At the end of a crane's arm a rope turns from level to plumb over one sheave. We need the axle for it, 200 a year.

Take the middle of the sheave as datum. Two steel cheeks, 8 mm thick, stand with their inner faces 40 mm to either side, each with a reamed 15 mm hole. The sheave is 22 wide and runs on two 6002 bearings (15 bore, 9 wide), one flush with each side, with a 4 mm spacer between their inner rings. Loose sleeves, 28.85 long, fill the space to the cheeks with 0.3 mm of play in all, and that play has to be drawn out when the axle is fitted. Washers of 20 mm with a 6.4 hole are in stock for the ends.

The rope pulls with up to 1.35 kN, level on one side and straight down on the other. The axle doesn't turn. It must slide in from the side, and it lives in workshop air.

Two rope pulls at right angles add up to 1.35 × √2 = 1.9 kN. Each bearing passes on half of it, 37.5 mm from the middle of the nearer cheek, which bends the axle with 36 N m. At 15 mm diameter that is about 108 MPa. C45 yields at around three times as much, so a plain turned bar will do, zinc plated against rust.

The diameter is 14.98 mm over the zinc, so it slides through cheeks and bearings by hand. Nothing has to stop it from turning, as the sleeves and inner rings are clamped.

The length does the clamping. Over the cheeks it is 96 mm, and I make the axle 95, so each end stops 0.5 mm inside its cheek. An M6 thread, 12 deep, in each end pulls a washer against the cheek instead of the axle, and the two cheeks close on the sleeves. Both ends have a 0.5 mm chamfer to find the holes.

The part in FreeCAD (millimetres):

```python
"""Tip axle."""

import FreeCAD as App
import Part
from FreeCAD import Vector

PITCH = {3: 0.5, 4: 0.7, 5: 0.8, 6: 1, 8: 1.25, 10: 1.5, 12: 1.75, 16: 2}  # ISO metric coarse
EDGE = 0.5
SHORT = 0.5  # the axle ends so far inside each cheek, so that the washer bears on the cheek
ARM_W = 80
SHEAVE_BEARING = (15, 32, 9, 20.4)  # 6002
TIP_T = 8


def drilled(shape, d, depth, point, way):
    return shape.cut(Part.makeCylinder(d / 2, depth, point, -way))


def tapped(shape, d, depth, point, way, pitch=None):
    """A blind thread, with its core hole three pitches deeper."""
    pitch = pitch or PITCH[d]
    shape = drilled(shape, d, depth, point, way)
    return drilled(shape, d - pitch, depth + 3 * pitch, point, way)


d = SHEAVE_BEARING[0] - 0.02
length = ARM_W + 2 * (TIP_T - SHORT)
thread = 6
depth = 12

rod = Part.makeCylinder(d / 2, length, Vector(0, 0, -length / 2))
rod = rod.makeChamfer(EDGE, [e for e in rod.Edges if isinstance(e.Curve, Part.Circle)])
for s in (1, -1):
    rod = tapped(rod, thread, depth, Vector(0, 0, s * length / 2), Vector(0, 0, s))

result = rod
Part.show(result)
```
